- Holds a welding torch on a robot's bracket, so that a replacement torch points to the same spot.
- Datum: the torch's axis. Shank 24 mm thick, 26 mm free between collars, of which the front one comes off with the neck, with a keyway 3 mm wide and 3 mm deep facing the bracket.
- Bracket: a flat seat 20 mm wide, 24 mm from the axis. Two M5 clearance holes lie 6 mm either side of the middle, along the torch. A 3 mm reamed hole at (8.5, −6) and a matching slot at (−8.5, 6), along and across, locate whatever is mounted.
- Worst knock: 130 N sideways at the contact tip, 220 mm ahead of the middle and 66 mm off the axis toward the bracket.
- Changed with one hand tool. Heat and spatter. 300 a year.

The torch must come back to the same place after each change, so a clamp alone is not enough. A 3 mm pin stands 2.5 mm into the bore and enters the shank's keyway. The worst knock twists with 8.6 N m, or about 715 N at the bore's edge, which is 101 MPa in the pin.

The body is milled from 6061-T6 bar, 26 mm long to fill the free shank. An 8 mm wall surrounds the 24.02 mm bore. One 2 mm slit between two ears, closed by a single M4, grips the torch, so the clamp itself needs only one key.

Below the bore the foot is 12 mm thick. Two M5 threads, 7.5 mm deep, end before they reach the bore. Two 3 mm dowels, set diagonally, enter the bracket's hole and slot, so the clamp itself can be replaced without aiming the torch again. After milling it is tumbled and anodised.

The model, in FreeCAD:

```python
"""Torch clamp."""

import math
import FreeCAD as App
import Part
from FreeCAD import Vector

TORCH_D = 24
CLAMP_L = 26
CLAMP_R = 20
CLAMP_FOOT = 24
CLAMP_SLIT = 2
SMALL_DOWEL = 3
SMALL_DOWEL_L = 10
FIT = 0.02  # what the bore is larger than the torch's shank
MILL_POINT, JIG_POINT = 140, 118  # degrees at the points of the drills
PITCH = {3: 0.5, 4: 0.7, 5: 0.8, 6: 1, 8: 1.25, 10: 1.5, 12: 1.75, 16: 2, 20: 2.5, 25: 1.5, 40: 1.5}
CLEAR = {3: 3.4, 4: 4.5, 5: 5.5, 6: 6.6, 8: 9, 10: 11, 12: 13.5, 16: 18}
X, Y, Z = Vector(1, 0, 0), Vector(0, 1, 0), Vector(0, 0, 1)


def tangents(circles):
    """The straight runs (start, end) of a band laid round the circles."""
    runs = []
    for (y0, z0, r0), (y1, z1, r1) in zip(circles, circles[1:] + circles[:1]):
        a = math.atan2(z1 - z0, y1 - y0) - math.acos((r0 - r1) / math.hypot(y1 - y0, z1 - z0))
        runs.append([Vector(0, y + r * math.cos(a), z + r * math.sin(a)) for y, z, r in ((y0, z0, r0), (y1, z1, r1))])
    return runs


def outline(circles):
    """A closed wire of lines and arcs round the circles, (y, z) across X."""
    runs, edges = tangents(circles), []
    corners = circles[1:] + circles[:1]
    for (start, end), (following, _), (y, z, r) in zip(runs, runs[1:] + runs[:1], corners):
        edges.append(Part.LineSegment(start, end).toShape())
        centre = Vector(0, y, z)
        middle = (end + following) * 0.5 - centre
        middle.normalize()
        edges.append(Part.Arc(end, centre + middle * abs(r), following).toShape())
    return Part.Wire(edges)


def blind_hole(mouth, d, depth, drill, drilled, point):
    """A hole up from its mouth, with the drill's point beyond its full diameter."""
    cone = drill / 2 / math.tan(math.radians(point / 2))
    return Part.makeCylinder(d / 2, depth, mouth, Z).multiFuse([
        Part.makeCylinder(drill / 2, drilled, mouth, Z),
        Part.makeCone(drill / 2, 0, cone, mouth + Z * drilled, Z),
    ]).removeSplitter()


CLAMP_SCREWS = (-6, 6)
CLAMP_DOWELS = [(8.5, -6), (-8.5, 6)]
CLAMP_EAR, CLAMP_TOP = 11, 27
CLAMP_EDGE = [(CLAMP_EAR - 2, 2 - CLAMP_FOOT, 2), (0, 0, CLAMP_R), (CLAMP_EAR + 4.2, 19, -4.2), (CLAMP_EAR - 2, CLAMP_TOP - 2, 2),
              (2 - CLAMP_EAR, CLAMP_TOP - 2, 2), (-CLAMP_EAR - 4.2, 19, -4.2), (0, 0, CLAMP_R), (2 - CLAMP_EAR, 2 - CLAMP_FOOT, 2)]
CLAMP_PINCH = 22

profile = Part.Face(outline(CLAMP_EDGE))
profile.translate(X * (-CLAMP_L / 2))
clamp = profile.extrude(X * CLAMP_L)

# torch seat, with its lead-in chamfer
bore_r, lead = (TORCH_D + FIT) / 2, 0.5
clamp = clamp.cut(Part.makeCylinder(bore_r, CLAMP_L, Vector(-CLAMP_L / 2, 0, 0), X))
clamp = clamp.cut(Part.makeCone(bore_r, bore_r + lead, lead, Vector(CLAMP_L / 2 - lead, 0, 0), X))

# slit
clamp = clamp.cut(Part.makeBox(2 * CLAMP_L, CLAMP_SLIT, CLAMP_TOP, Vector(-CLAMP_L, -CLAMP_SLIT / 2, TORCH_D / 2 - 1)))

# foot screws
for x in CLAMP_SCREWS:
    clamp = clamp.cut(blind_hole(Vector(x, 0, -CLAMP_FOOT), 5, 7.5, round(5 - PITCH[5] + 0.01, 1), 7.5 + 2 * PITCH[5], MILL_POINT))

# pinch thread
clamp = clamp.cut(Part.makeCylinder(4 / 2, CLAMP_EAR, Vector(0, CLAMP_EAR, CLAMP_PINCH), -Y))

# pinch screw
clamp = clamp.cut(Part.makeCylinder(CLEAR[4] / 2, CLAMP_EAR, Vector(0, -CLAMP_EAR, CLAMP_PINCH), Y))

# arm dowels: reamed holes for half of a small dowel
dowel_depth = SMALL_DOWEL_L / 2 + 0.5
for x, y in CLAMP_DOWELS:
    clamp = clamp.cut(blind_hole(Vector(x, y, -CLAMP_FOOT), SMALL_DOWEL, dowel_depth, SMALL_DOWEL - 0.2, dowel_depth, JIG_POINT))

# index pin
clamp = clamp.cut(Part.makeCylinder(SMALL_DOWEL / 2, CLAMP_FOOT - TORCH_D / 2 + 0.5, Vector(0, 0, -CLAMP_FOOT), Z))

result = clamp.removeSplitter()
Part.show(result)
```
